This cap covers a motor's 200 V connection and anchors its power lead. Datum: the frame's flat top, midway between four M2 tapped holes on a 19 mm square; y rearward, z up.

- Gasket: 1.5 thick, to be squeezed to 1.2.
- Socket and plug: 11.6 wide, y = 3.2 to 9.9, top at z = 9. The plug must not work loose upward.
- Earth screw: at (-7.1, 3), top at z = 4.2.
- Lead: 7 mm across, leaving forward with its axis at z = 6.6. A hexagonal ring, 8.6 across flats and 4 long, is crimped on it. Behind the ring goes a loose plate, 10.4 wide, 10 high and 1.2 thick, slid in from below.
- A rubber bush, 9 across and 5 long, seals the lead.

The lead may carry 13 N and be twisted or pushed. Height limit 15 mm; stay ahead of y = 13.5. IP65, 100 °C, flame-retardant. Volume: 50,000 a year.

Walls, anchor and bush seat all fit in one moulding of flame-retardant, glass-filled PBT, 24 mm square and 13 mm high. A slide forms the front sleeve and its bore.

The hexagonal ring lies between two cheeks about 9 mm apart. Its corners measure 9.5 mm, so it can't turn. The front wall's 7.3 mm hole passes the lead but not the ring, which takes the pull. Slots in the cheeks hold the loose plate 0.7 mm deep on each side, and that takes a push. The ring's seat is cut 0.05 mm into the cheeks and the front wall, up to z = 9.8, with radii of 0.3 mm where they meet. These clear the ring's square front edges by 0.1 mm. Without the seat, the 0.7 mm radii used elsewhere in the plan would catch them by 0.1 mm: the ring would stop 0.2 mm short of its place, which would use up the 0.1 mm gap to the plate. Above the seat the corners keep the larger radii, which leave room for the roof's own.

The sleeve's 8.6 mm bore squeezes the 9 mm bush. Two ribs under the roof end 0.1 mm above the plug, so it can't lift.

Four feet, 1.2 mm high, stand on the frame round the screws. They set the gasket's squeeze and take the clamping force. The heads sit in corner pockets at z = 9.2, below the top. Walls are 1.7 mm and the roof 1.4 mm, with 1 degree of draft.

The model, in CadQuery:

```python
"""Power cap."""

import math
import cadquery as cq

GASKET_GAP = 1.2
MOULD_DRAFT = 1
CLEARANCE = {2: 2.4, 2.5: 2.9, 3: 3.4}
MOULD_PLAY = 0.2
CAP_W, CAP_H, CAP_CORNER_R, CAP_EDGE_R = 24, 13, 2.5, 1.5
CAP_WALL, CAP_ROOF = 1.7, 1.4
CAP_THREAD = 2
CAP_SCREW_PITCH = 19
CAP_SEAT_H = 9.2
CAP_POCKET_R = 2.3
CAP_PILLAR_R = 3.5
CAP_FOOT_D = 3.8
CAP_AXIS_H = 6.6
CAP_SLEEVE_D, CAP_SLEEVE_L, CAP_BORE = 10.6, 4, 8.6
CAP_HOLE_D = 7.3  # passes the lead, but not its clamp ring
CLAMP_FLATS = 8.6
CLAMP_L = 4
CLAMP_SEAT_R = 0.3  # clears the clamp ring's square front edges
CHEEK_T = 2  # two cheeks keep the clamp ring from turning
KEEPER_W, KEEPER_H, KEEPER_T = 10.4, 10, 1.2  # slides into the cheeks behind the clamp ring
CAP_RIB_T, CAP_RIB_PITCH = 1, 6  # two ribs keep the core plug down
HEADER_Z = (-1.8, 4.6)
CORE_PLUG_L, CORE_PLUG_H = 6.7, 4.4


def pinwheel(xy):
    """A point and its three turns about the axis."""
    x, y = xy
    return [(x, y), (-y, x), (-x, -y), (y, -x)]


def lean(length, angle):
    return length * math.tan(math.radians(angle))


CAP_HOLES = pinwheel((CAP_SCREW_PITCH / 2, CAP_SCREW_PITCH / 2))


def rounded_rect(width, height, radius):
    return cq.Sketch().rect(width, height).vertices().fillet(radius)


def corner_pocket(xy, radius, z):
    """A pocket round a screw's head that is open toward the corner beside it."""
    x, y = (v + math.copysign(radius, v) for v in xy)
    return cq.Workplane("XY", origin=(x, y, z)).placeSketch(rounded_rect(4 * radius, 4 * radius, radius))


CAP_INSIDE = CAP_W / 2 - CAP_WALL
CAP_NOSE = CAP_W / 2 + CAP_SLEEVE_L
CLAMP_Y = MOULD_PLAY - CAP_INSIDE
KEEPER_Y = CLAMP_Y + CLAMP_L + MOULD_PLAY / 2
CHEEK_X = CLAMP_FLATS / 2 + MOULD_PLAY
CHEEK_END = KEEPER_Y + 2 * KEEPER_T + MOULD_PLAY


def room_plan(inset):
    """The room's outline, drawn in by the draft's inset."""
    cheek_tips = cq.selectors.BoxSelector((-CAP_W, CHEEK_END - 0.5, -1), (CAP_W, CHEEK_END + 0.5, 1))
    cheek_y = CHEEK_END + inset - CAP_W / 2
    return (
        cq.Sketch()
        .rect(2 * (CAP_INSIDE - inset), 2 * (CAP_INSIDE - inset))
        .push(CAP_HOLES)
        .circle(CAP_PILLAR_R + inset, mode="s")
        .reset()
        .push([(side * (CHEEK_X + CHEEK_T / 2), cheek_y) for side in (-1, 1)])
        .rect(CHEEK_T + 2 * inset, CAP_W, mode="s")
        .reset()
        .clean()
        .vertices(-cheek_tips)
        .fillet(CAP_ROOF / 2 - inset)
        .reset()
        .vertices(cheek_tips)
        .fillet(CAP_ROOF / 2 + inset)
        .reset()
    )


cap = (
    cq.Workplane("XY", origin=(0, 0, GASKET_GAP))
    .placeSketch(rounded_rect(CAP_W, CAP_W, CAP_CORNER_R))
    .extrude(CAP_H - GASKET_GAP, taper=MOULD_DRAFT)
    .faces(">Z")
    .edges()
    .fillet(CAP_EDGE_R)
)
sleeve = (
    cq.Workplane("XZ", origin=(0, -CAP_INSIDE, CAP_AXIS_H))
    .circle(CAP_SLEEVE_D / 2)
    .extrude(CAP_NOSE - CAP_INSIDE, taper=MOULD_DRAFT)
)
cap = cap.union(sleeve).faces("<Y").edges().fillet(CAP_EDGE_R / 3)

room_h = CAP_H - CAP_ROOF - GASKET_GAP
room = (
    cq.Workplane("XY", origin=(0, 0, GASKET_GAP))
    .placeSketch(
        room_plan(0),
        room_plan(lean(room_h, MOULD_DRAFT)).moved(cq.Location(cq.Vector(0, 0, room_h))),
    )
    .loft(ruled=True)
    .faces(">Z")
    .edges()
    .fillet(CAP_ROOF / 4)
)
cap = cap.cut(room)

# the keeper's slots
slots = (
    cq.Workplane("XY", origin=(0, KEEPER_Y + KEEPER_T / 2, GASKET_GAP))
    .rect(KEEPER_W + 2 * MOULD_PLAY, KEEPER_T + 2 * MOULD_PLAY)
    .extrude(KEEPER_H + MOULD_PLAY / 2, taper=MOULD_DRAFT)
)
cap = cap.cut(slots)

# the clamp ring's seat, which runs into the keeper's slots
seat_l = CLAMP_L + KEEPER_T
seat = (
    cq.Workplane("XY", origin=(0, -CAP_INSIDE - MOULD_PLAY / 4 + seat_l / 2, GASKET_GAP))
    .placeSketch(rounded_rect(2 * CHEEK_X + MOULD_PLAY / 2, seat_l, CLAMP_SEAT_R))
    .extrude(CLAMP_FLATS, taper=MOULD_DRAFT)
)
cap = cap.cut(seat)

# the ribs, drawn at their roots in the roof
rib_h = CAP_H - CAP_ROOF - HEADER_Z[1] - CORE_PLUG_H
rib_lean = lean(rib_h, MOULD_DRAFT)
ribs = (
    cq.Workplane("XY", origin=(0, 0, HEADER_Z[1] + CORE_PLUG_H + MOULD_PLAY / 2 + rib_h))
    .pushPoints([(side * CAP_RIB_PITCH / 2, CAP_INSIDE - CORE_PLUG_L / 2) for side in (-1, 1)])
    .rect(CAP_RIB_T + 2 * rib_lean, CORE_PLUG_L + 2 * rib_lean)
    .extrude(-rib_h, taper=MOULD_DRAFT)
)
cap = cap.union(ribs)

for xy in CAP_HOLES:
    cap = cap.cut(corner_pocket(xy, CAP_POCKET_R, CAP_H).extrude(CAP_SEAT_H - CAP_H, taper=MOULD_DRAFT))

# feet that set the gasket's squeeze
feet = cq.Workplane("XY").pushPoints(CAP_HOLES).circle(CAP_FOOT_D / 2).extrude(GASKET_GAP)
screw_hole = cq.Solid.makeCone(
    CLEARANCE[CAP_THREAD] / 2 - MOULD_PLAY / 2, CLEARANCE[CAP_THREAD] / 2, CAP_SEAT_H
)
screw_holes = cq.Workplane("XY").pushPoints(CAP_HOLES).eachpoint(lambda loc: screw_hole.moved(loc))
cap = cap.union(feet).cut(screw_holes)

bore = (
    cq.Workplane("XZ", origin=(0, -CAP_NOSE, CAP_AXIS_H))
    .circle(CAP_BORE / 2 + lean(CAP_SLEEVE_L, MOULD_DRAFT))
    .extrude(-CAP_SLEEVE_L, taper=MOULD_DRAFT)
)
lead_hole = (
    cq.Workplane("XZ", origin=(0, -CAP_W / 2, CAP_AXIS_H))
    .circle(CAP_HOLE_D / 2)
    .extrude(-2 * CAP_WALL, taper=MOULD_DRAFT)
)
cap = cap.cut(bore).cut(lead_hole)

result = cap
```
